A rotor sleeve carries two angular-contact bearings whose inner rings are ground short. This nut pulls the rings together and so sets their 20 N preload. Measure forward from the front inner ring's face.

The sleeve's thread is M14 × 0.5, from 0.5 to 3 mm. The inner ring is 15 mm inside and 16.8 outside. The outer ring, which stands still, begins at 19.8 mm. After the nut is tight, the rotor goes into its housing and a fixed ring with a 19 mm bore surrounds the nut; a fixed flange lies 3.5 mm ahead. The nut is tightened on the bench, with free access from the side.

It turns at up to 2,400 rpm and takes 130 N of thrust from the sleeve. Quantity: 1,500 a year.

Because the nut is tightened on the bench, it can have a plain hexagon, 17 mm across flats, for an ordinary spanner. Full corners would measure 19.6 mm and foul the fixed ring, so they are turned down to 18.4, which leaves 0.3 mm all round.

A nose 16.4 mm across and 0.6 long presses on the inner ring alone. The nut is 3 mm long, so it ends level with the sleeve and 0.5 mm from the flange.

It is made from 303 hexagon bar. Thread and nose are cut in one chucking, since a crooked face would tilt the inner rings and spoil the preload. The nut is tightened to 1 N m, which clamps the rings with about 1 / (0.2 × 0.014) = 360 N, so the thrust can't part them. The load is small: even with the whole thrust added, (360 + 130) / (π × 13.5 × 2.2 / 2) = 10.5 MPa in the thread. A drop of locking compound on the sleeve's thread keeps the nut from working loose.

CAD program (FreeCAD, mm):

```python
"""Lock nut. Its front is at z = 0 and z points back, so the nose meets the inner ring at z = 3.

THRUST_Y (the inner ring's face) and SLEEVE_Y (the sleeve's front end) are measured back from the motor's mounting face.
"""

import math

import FreeCAD as App
import Part
from FreeCAD import Vector

LEAD_IN = 0.3
THRUST_Y = 8.5
SLEEVE_Y = 5.5
LOCK_M, LOCK_AF, LOCK_D, LOCK_NOSE = 14, 17, 18.4, 16.4
LOCK_L = THRUST_Y - SLEEVE_Y

shoulder = LOCK_L - 2 * LEAD_IN
# The profile points at a flat, so the seam of the revolve falls outside the hexagon
points = [
    Vector(0, LOCK_M / 2, 0),
    Vector(0, LOCK_D / 2 - LEAD_IN, 0),
    Vector(0, LOCK_D / 2, LEAD_IN),
    Vector(0, LOCK_D / 2, shoulder),
    Vector(0, LOCK_NOSE / 2, shoulder),
    Vector(0, LOCK_NOSE / 2, LOCK_L),
    Vector(0, LOCK_M / 2, LOCK_L),
]
profile = Part.Face(Part.makePolygon(points + points[:1]))
nut = profile.revolve(Vector(0, 0, 0), Vector(0, 0, 1), 360)

radius = LOCK_AF / 2 / math.cos(math.radians(30))
corners = [Vector(radius * math.cos(math.radians(60 * i)), radius * math.sin(math.radians(60 * i)), 0) for i in range(6)]
hexagon = Part.Face(Part.makePolygon(corners + corners[:1])).extrude(Vector(0, 0, LOCK_L))
nut = nut.common(hexagon)

result = nut
Part.show(result)
```
